- The soft layer of a partial-hand prosthesis: it holds forearm, wrist and palm inside hard shells.
- Datum: wrist centre; X to the fingers, angles from the thumb side towards the back. The forearm is tilted 9.5° to the palm.
- Shape: the wearer's scan inside, the shells' inner faces outside, from X −145 to 56.
- Shells hold it by sleeve nuts, 4.2 mm barrel and 8 mm flange. Cuff: (−122.5, 51°), (−73, 25°), (−16, 42°), (−124, 140°), (−73, 160°), (−12.5, 109°), (−95, −75°), (−95, −120°), (−38, −90°). Palm: (21, 24°), (26, −20°), (23.5, 141°), (24.5, 209°).
- Two skin electrodes, 27 × 18 × 9.5 mm, at (−96, 56°) and (−67, 250°). The second one's lead runs to the back at X −84, past the little-finger side.
- A 20 mm strap is anchored under the cuff's thumb-side edge, near X −70.
- The wrist bends 95°. The palm, wider than the wrist, must get in.
- Sweat, daily washing. 300 a year, each different.

Every liner is different and lies on skin all day, so I press it in silicone round a core made from the scan. The wall is 2.8 mm.

A sleeve closed all along, inside hard shells, would not let the palm through the wrist. I open the underside at the wrist and run a slit along the cuff, from about 12 mm behind that opening to the elbow end. The closed ring left between them is about 130 mm round inside and the palm about 145 mm, so the ring must give 15 mm as the hand goes in. Even if only its free sides between the shells stretch, some 30 mm in all, that is half their length, which silicone bears. The same openings let the wearer's wrist bend, and let the moulder peel the liner off its core. The palm end stays closed as a soft cup.

The electrode windows are 26.2 × 17.2 mm, 0.4 mm small on each side, so the stretched silicone grips and seals the electrodes.

The nuts' barrels pass through 4.2 mm holes, and their flanges clamp the wall from inside.

The second electrode's lead would press into the arm if it ran under the liner. I put it in an outside groove, 2.6 mm wide and 1.8 mm deep, leaving 1 mm over the skin. A notch clears the strap's anchor.

The model, in CadQuery:

```python
"""Liner."""

import math
import cadquery as cq

WRIST_BEND = 9.5
ELECTRODE = (27, 18, 9.5)
ELECTRODE_GRIP = 0.4
PALM_ROWS = [(8, -28, 27.5, -23, 19, (2.4, 2.15, 3, 2.1)), (20, -30, 31.5, -24.5, 21, (2.45, 2.3, 2.8, 2.4)), (38, -33, 35, -22, 23, (2.6, 2.6, 2.9, 2.6)), (55, -36, 35, -14, 24.5, (3, 2.6, 3.6, 2.7)), (72, -37.5, 33.5, -6.5, 26, (3.6, 2.6, 6, 2.7)), (82, -37.5, 32.5, -3, 26.4, (4.4, 2.6, 6, 3)), (92, -37, 32, 0, 25.5, (4.6, 2.6, 6, 3))]
BLUE_WALL, LINER_WALL = 2, 2.8
PALM_LINER_END = [(32, -29, 31, -19.5, 11.2, (3.4, 3.4, 2.5, 2.5)), (44, -28, 29, -9, 10.8, 2.6), (52, -24, 24, -3.5, 10, 2.5), (56, -16, 16, -1, 8, 2.2)]
PALM_SCREWS = [(21, 24), (26, -20), (23.5, 141), (24.5, 209)]
CUFF_ROWS = [(-150, -34, 39.5, -39, 17, 2.2, -9.5), (-128, -34, 38, -38.5, 19.5, 2.2, -9), (-100, -34, 35.5, -37, 20.5, 2.2, -8), (-60, -34, 28.5, -29, 19.5, (2.45, 2, 2.5, 2), -5),
             (-25, -34, 23, -25, 17, (2.9, 1.8, 3.3, 1.5), -4.5), (-5, -29, 22.5, -22, 16.5, (2.7, 2, 3.3, 1.7), -1.5)]
POD_ROWS = [*CUFF_ROWS[:2], (-120, -34, 37.5, -38, 22, (2, 2, 2.2, 2.2), -9), (-116, -34, 37, -38, 32, (1.55, 1.8, 2.2, 2.2), -9), (-110, -34, 36.5, -38, 38.5, (1.75, 2.1, 2.2, 2.2), -8.5),
            (-100, -34, 35.5, -37, 39.5, (2.15, 2.4, 2.2, 2.2), -8), (-60, -34, 28.5, -29, 37, (2.7, 2.3, 2.5, 2), -5),
            (-42, -34, 25.5, -27, 34, (2.8, 2.1, 2.95, 1.7), -4.8), (-33, -34, 24, -26, 29, (2.55, 1.85, 3.2, 1.55), -4.7), (-24, -34, 23, -25, 22, (2.4, 1.65, 3.3, 1.5), -4.5), (-5, -29, 22.5, -22, 21, (2.15, 1.6, 3.3, 1.7), -1.5)]
CUFF_END = [(-97, 41), (-116, 32), (-126, 25.5), (-133.5, 13), (-138.5, -2), (-141, -16), (-134, -28), (-116, -38)]
CUFF_SCREWS, LOWER_SCREWS = [(-122.5, 51), (-73, 25), (-16, 42), (-124, 140), (-73, 160), (-12.5, 109)], [(-95, -75), (-95, -120), (-38, -90)]
CUFF_ELECTRODE_SPOTS = [(-96, 56), (-67, 250)]  # over the extensors and, opposite them, the flexors
LEAD_GROOVE_AT = -84
LEAD_GROOVE_W = 2.6
LEAD_GROOVE_DEPTH = 1.8
STRAP_W = 20
LOOP_SPAN = 6.4
LOOP = (
    cq.Location((-74.3, 6.5, -5.1), (0, 1, 0), -11)
    * cq.Location((0, 0, 0), (0, 0, 1), -11)
    * cq.Location((0, 0, 0), (1, 0, 0), -99)
    * cq.Location((0, 0, 24.1))
)


def spelt(row):
    """A row with all its numbers: a fullness for each quarter, and its widest line."""
    if len(row) == 10:
        return row
    return (*row[:5], *(row[5] if isinstance(row[5], tuple) else [row[5]] * 4), row[6] if len(row) > 6 else (row[3] + row[4]) / 2)


def inset(rows, wall, steepest=1.7):
    """The rows of the surface that lies one wall further in."""
    rows = [spelt(r) for r in rows]
    near = [(rows[max(k - 1, 0)], rows[min(k + 1, len(rows) - 1)]) for k in range(len(rows))]
    return [(r[0], *(r[i] + wall * min(math.hypot(1, (b[i] - a[i]) / (b[0] - a[0])), steepest) * (1 if i % 2 else -1) for i in range(1, 5)), *r[5:]) for r, (a, b) in zip(rows, near)]


def even(rows, count):
    """Rows at even steps, on curves that pass through the given ones and never overshoot them."""
    rows = [spelt(r) for r in rows]
    steps = [math.hypot(b[0] - a[0], max(abs(v - u) for u, v in zip(a[1:5], b[1:5]))) for a, b in zip(rows, rows[1:])]
    rates = [[(v - u) / h for u, v in zip(a, b)] for a, b, h in zip(rows, rows[1:], steps)]
    slopes = [rates[0], *([2 * p * q / (p + q) if p * q > 0 else 0 for p, q in zip(a, b)] for a, b in zip(rates, rates[1:])), rates[-1]]
    out = []
    for i in range(count):
        s, k = i * sum(steps) / (count - 1), 0
        while k < len(steps) - 1 and s > steps[k]:
            s, k = s - steps[k], k + 1
        t, h = s / steps[k], steps[k]
        out.append(tuple((1 + 2 * t) * (1 - t) ** 2 * a + t * (1 - t) ** 2 * h * p + t * t * (3 - 2 * t) * b + t * t * (t - 1) * h * q for a, b, p, q in zip(rows[k], rows[k + 1], slopes[k], slopes[k + 1])))
    return out


def rim_point(row, angle):
    """The point of a row's outline at that angle from +Y."""
    x, y0, y1, z0, z1, *fullness, mid = row
    c, s, n = math.cos(math.radians(angle)), math.sin(math.radians(angle)), fullness[int(angle % 360 // 90)]
    r = (abs(c / ((y1 - y0) / 2)) ** n + abs(s / (z1 - mid if s > 0 else mid - z0)) ** n) ** (-1 / n)
    return cq.Vector(x, (y0 + y1) / 2 + r * c, mid + r * s)


def outline(row, steps=12):
    """A row's outline, in an upper and a lower half."""
    edges = []
    for start, way in ((0, 1), (180, -1)):
        fine = [rim_point(row, start + k) for k in range(181)]
        run = [0]
        for a, b in zip(fine, fine[1:]):
            run.append(run[-1] + (b - a).Length)
        points = [fine[0]]
        for k in range(1, steps):
            s = run[-1] * k / steps
            i = next(i for i in range(180) if run[i + 1] > s)
            points.append(fine[i] + (fine[i + 1] - fine[i]) * ((s - run[i]) / (run[i + 1] - run[i])))
        points.append(fine[-1])
        tangents = [cq.Vector(0, 0, w * run[-1] / steps) for w in (way, -way)]
        edges.append(cq.Edge.makeSpline(points, tangents=tangents, parameters=list(range(steps + 1)), scale=False))
    return cq.Wire.assembleEdges(edges)


def on_skin(rows, x, angle):
    """A place on the skin, with Z outward."""
    fine = even(rows, 600)
    k = next(k for k, r in enumerate(fine) if r[0] > x)
    along = rim_point(fine[k + 1], angle) - rim_point(fine[k - 1], angle)
    out = (rim_point(fine[k], angle + 1) - rim_point(fine[k], angle - 1)).cross(along)
    return cq.Location(cq.Plane(rim_point(fine[k], angle), along, out))


def across(corners, y0, y1):
    """A side view (x, z), extruded along Y; its corners are (u, v), or (u, v, radius) for a rounded one, and the first is sharp."""
    side = cq.Workplane("XZ", origin=(0, y1, 0)).moveTo(*corners[0])
    for before, corner, after in zip(corners, corners[1:], corners[2:] + corners[:1]):
        if len(corner) == 2:
            side = side.lineTo(*corner)
            continue
        p, radius = cq.Vector(*corner[:2]), corner[2]
        a, b = (cq.Vector(*before[:2]) - p).normalized(), (cq.Vector(*after[:2]) - p).normalized()
        half = a.getAngle(b) / 2
        start, end = p + a * (radius / math.tan(half)), p + b * (radius / math.tan(half))
        middle = p + (a + b).normalized() * (radius * (1 / math.sin(half) - 1))
        side = side.lineTo(start.x, start.y).threePointArc((middle.x, middle.y), (end.x, end.y))
    return side.close().extrude(y1 - y0).val()


NUT_D = 4.2


def electrode_window():
    """The silicone is stretched round the electrode, and seals it."""
    x, y = (size - 2 * ELECTRODE_GRIP for size in ELECTRODE[:2])
    return cq.Workplane("XY", origin=(0, 0, -6)).rect(x, y).extrude(ELECTRODE[2] + 6).edges("|Z").fillet(3 - ELECTRODE_GRIP).val()


LINER_ROWS = [*inset(CUFF_ROWS, BLUE_WALL + 0.1), *inset(PALM_ROWS, BLUE_WALL + 0.1)[:2], *PALM_LINER_END]


def liner_skin(wall):
    """One skin from the cuff, round the bend of the wrist, to the end of the palm."""
    rows = inset(LINER_ROWS, wall)
    rows = [(rows[0][0] - wall, *rows[0][1:]), *rows[1:-1], (rows[-1][0] - wall, *rows[-1][1:])]
    return cq.Solid.makeLoft([outline(r).moved(cq.Location((0, 0, 0), (0, 1, 0), WRIST_BEND * min(max((10 - r[0]) / 20, 0), 1))) for r in even(rows, 54)])


CUFF_RIMS, LOWER_RIMS, PALM_RIMS = ([on_skin(rows, *at) for at in spots] for rows, spots in ((POD_ROWS, CUFF_SCREWS), (CUFF_ROWS, LOWER_SCREWS), (PALM_ROWS, PALM_SCREWS)))
CUFF_ELECTRODES = [on_skin(CUFF_ROWS, *at) * cq.Location((0, 0, -6.5)) for at in CUFF_ELECTRODE_SPOTS]
ANCHOR_TAIL = 23
ANCHOR_EYE = LOOP * cq.Location((0, 0, 0), (0, 0, 1), 90) * cq.Location((-LOOP_SPAN / 2, 0, 0), (0, 1, 0), 180 - 35)


def anchor_room(z0, z1):
    room = cq.Workplane("XY", origin=(0, 0, z0)).box(ANCHOR_TAIL + 1, STRAP_W + 1, z1 - z0, centered=(False, True, False))
    return room.val().moved(ANCHOR_EYE)


cuff = cq.Location((0, 0, 0), (0, 1, 0), WRIST_BEND)

cuff_end = (
    cq.Workplane("XY", origin=(0, 0, -50))
    .spline([(x - 3.5, y * 1.05) for x, y in CUFF_END])
    .lineTo(-170, -45)
    .lineTo(-170, 45)
    .close()
    .extrude(100)
)
nut_hole = cq.Workplane("XY").circle(NUT_D / 2).extrude(-10).val()
lead_groove = cq.Workplane("XY", origin=(LEAD_GROOVE_AT - LEAD_GROOVE_W / 2, -40, -40)).box(LEAD_GROOVE_W, 29, 49, centered=False)
lead_groove = cq.Workplane(obj=lead_groove.val().moved(cuff)).cut(liner_skin(LEAD_GROOVE_DEPTH))

liner = (
    cq.Workplane(obj=liner_skin(0))
    .cut(liner_skin(LINER_WALL), clean=False)
    .cut(cuff_end.val().moved(cuff), clean=False)
    .cut(across([(-160, 11), (-113, 0, 2), (-113, -50), (-160, -50)], -50, 50).moved(cuff), clean=False)
    .cut(across([(-120, 1.6), (-100, -3.5, 40), (-45, -6), (-27, -7.5, 0.5), (-58, -14, 90), (-120, -29)], 0, 50).moved(cuff), clean=False)
    .cut(across([(-32, -40), (-22, -11, 20), (-14.5, 0.5, 8), (-6, 8.5, 8), (9, 8, 6), (9, -40)], -50, 50), clean=False)
)
for place in CUFF_ELECTRODES:
    liner = liner.cut(electrode_window().moved(cuff * place), clean=False)
for place in [*(cuff * p for p in CUFF_RIMS + LOWER_RIMS), *PALM_RIMS]:
    liner = liner.cut(nut_hole.moved(place), clean=False)
liner = liner.cut(anchor_room(-4, 0).moved(cuff), clean=False)
liner = liner.cut(lead_groove, clean=False)

result = liner
```
